Both right-hand arms of a spraying quadcopter join the side rail through this piece, which is turned over for the front one; 600 a year. Take x out from the rail's face, y along it and z up, from where the arm's axis meets the face. The rail covers z ±22 mm, and its M5 screws pass at y = 43 and −57, z = ±14. The arm's axis is level and leans 43° from x toward −y. Square to it, 46 mm out, sits a 48 mm square hinge knuckle with a 26 mm spigot, 2 mm long. Its four M5 screws lie on a 17.5 mm radius, at the corners of an upright square turned 21° clockwise as seen from the arm's tip. A 15.8 mm cable conduit follows the axis into the rail. The rotor lifts 216 N, 629 mm out along the axis. Spray wets everything.

The load is 216 N × 0.629 m = 136 N m at the rail, and the two mating faces stand 43° apart. A wedge milled from a solid 6061 block holds that angle without a weld to distort it, and 300 machines a year don't pay for a forging die.

The foot is 6 mm thick and 116 mm long, so the screws stand clear of the wedge and a key reaches them. The part of the moment that peels the foot off the rail is 216 × 0.46 = 99 N m. The lower screws work 36 mm from the upper edge, so each of the two pulls about 1.4 kN, which an M5 carries.

The end face has a 26.1 mm recess for the spigot and four blind M5 threads, 11 mm deep. A 25 mm bore along the axis clears the conduit. The inside corner at the wedge's heel is R7. The piece is anodised.

The model, in build123d:

```python
"""Arm root B."""

import functools
import math
from collections import namedtuple
from build123d import *

ROTOR_XY = 635  # each rotor axis from the centre, along x and along y
ARM_ANGLE = 43  # arms to the x axis
HINGE_ROLL = 21  # lean of the hinge pins, so that the folded arms cross
RAIL_OUT = 175
RAIL_H = 44
MEMBER_YS = (163, 263)  # cross members, ahead of and behind the centre
ROOT_SCREW_Z = 14  # above and below the rail's middle
RIVET_NUT_HEAD = 6.9
ROOT_FOOT, ROOT_FACE = 6, 46  # the wedge's flange, and its end face along the arm
KNUCKLE = 48  # square
ROOT_BORE = 25
SPIGOT_D = 26
SPIGOT_L = 2
KNUCKLE_SCREW_R = 17.5
PITCH = {3: 0.5, 4: 0.7, 5: 0.8, 6: 1, 8: 1.25}
CLEARANCE = {3: 3.4, 4: 4.5, 5: 5.5, 6: 6.6, 8: 8.2}
SIDES = (1, -1)
RIGHT = (-1, 0, 0)


def sin(degrees):
    return math.sin(math.radians(degrees))


def cos(degrees):
    return math.cos(math.radians(degrees))


def tan(degrees):
    return math.tan(math.radians(degrees))


def point(frame, *xyz):
    return (frame * Pos(*xyz)).position


def heading(frame, *xyz):
    return point(frame, *xyz) - frame.position


def facing(at, way):
    """A place whose z axis points that way."""
    return Plane(Vector(at), z_dir=Vector(way)).location


ROOT_Y = ROTOR_XY - (ROTOR_XY - RAIL_OUT) * tan(ARM_ANGLE)
Bore = namedtuple("Bore", "at along d depth kind", defaults=["through"])  # kinds: through, drilled (never laser-cut), sunk (for a rivet nut), ream, flat, tap (blind), tap through


def clear(at, along, thread, depth):
    return Bore(at, along, CLEARANCE[thread], depth)


def drill(bores):
    """Cuts the holes into the piece that is being built. A blind thread has two pitches of core hole and the drill's point under it."""
    tools = []
    for b in bores:
        steps = [(0, -1), (b.d / 2, -1), (b.d / 2, b.depth), (0, b.depth)]
        if b.kind == "tap":
            core, floor = (b.d - PITCH[b.d]) / 2, b.depth + 2 * PITCH[b.d]
            steps[-1:] = [(core, b.depth), (core, floor), (0, floor + core / tan(70))]
        if b.kind == "sunk":
            steps[1:2] = [(RIVET_NUT_HEAD / 2 + 1, -1), (b.d / 2, (RIVET_NUT_HEAD - b.d) / 2)]
        tools.append(Solid.revolve(Face(Wire.make_polygon([(r, 0, z) for r, z in steps])), 360, Axis.Z).moved(facing(b.at, b.along)))
    add(tools, mode=Mode.SUBTRACT)


def rod(start, end, d, mode=Mode.ADD):
    way = Vector(end) - Vector(start)
    add(Solid.make_cylinder(d / 2, way.length, Plane(Vector(start), z_dir=way)), mode=mode)


KNUCKLE_SCREWS = [(KNUCKLE_SCREW_R * cos(a), KNUCKLE_SCREW_R * sin(a)) for a in range(45, 360, 90)]
ROOT_END = Rot(0, 0, -ARM_ANGLE) * Pos(ROOT_FACE, 0, 0)  # the wedge's end face; x along the arm
ROOT_FOOT_YS = (ROOT_Y - MEMBER_YS[1] - 8, ROOT_Y - MEMBER_YS[0] + 8)
ROOT_HOLES = [clear((ROOT_FOOT, ROOT_Y - y, s * ROOT_SCREW_Z), RIGHT, 5, ROOT_FOOT + 1) for y in MEMBER_YS for s in SIDES]
ROOT_TAPS = [Bore(point(ROOT_END * Rot(HINGE_ROLL, 0, 0), 0, y, z), heading(ROOT_END, *RIGHT), 5, 11, "tap") for y, z in KNUCKLE_SCREWS]


@functools.cache
def make_arm_root_a():
    """The wedge of the front left and, turned over, the rear left arm. Its foot lies on x = 0."""
    near, far = point(ROOT_END, 0, KNUCKLE / 2, 0), point(ROOT_END, 0, -KNUCKLE / 2, 0)
    heel = near.Y + (near.X - ROOT_FOOT) * tan(ARM_ANGLE)
    with BuildPart() as root:
        with BuildSketch() as plan:
            Polygon((0, ROOT_FOOT_YS[0]), (ROOT_FOOT, ROOT_FOOT_YS[0]), (ROOT_FOOT, far.Y), (far.X, far.Y), (near.X, near.Y), (ROOT_FOOT, heel), (ROOT_FOOT, ROOT_FOOT_YS[1]),
                    (0, ROOT_FOOT_YS[1]), align=None)
            fillet([v for v in plan.vertices() if v.X == ROOT_FOOT and abs(v.Y - heel) < 0.01], 7)
            fillet([v for v in plan.vertices() if v.X == ROOT_FOOT and abs(v.Y - far.Y) < 0.01], 1)
        extrude(amount=RAIL_H / 2, both=True)
        rod(point(ROOT_END, 1, 0, 0), point(ROOT_END, -62, 0, 0), ROOT_BORE, Mode.SUBTRACT)
        rod(point(ROOT_END, 1, 0, 0), point(ROOT_END, -SPIGOT_L - 0.5, 0, 0), SPIGOT_D + 0.1, Mode.SUBTRACT)
        drill(ROOT_HOLES + ROOT_TAPS)
    return root.part


with BuildPart() as root:
    add(make_arm_root_a())
    mirror(about=Plane.XY, mode=Mode.REPLACE)

result = root.part
```
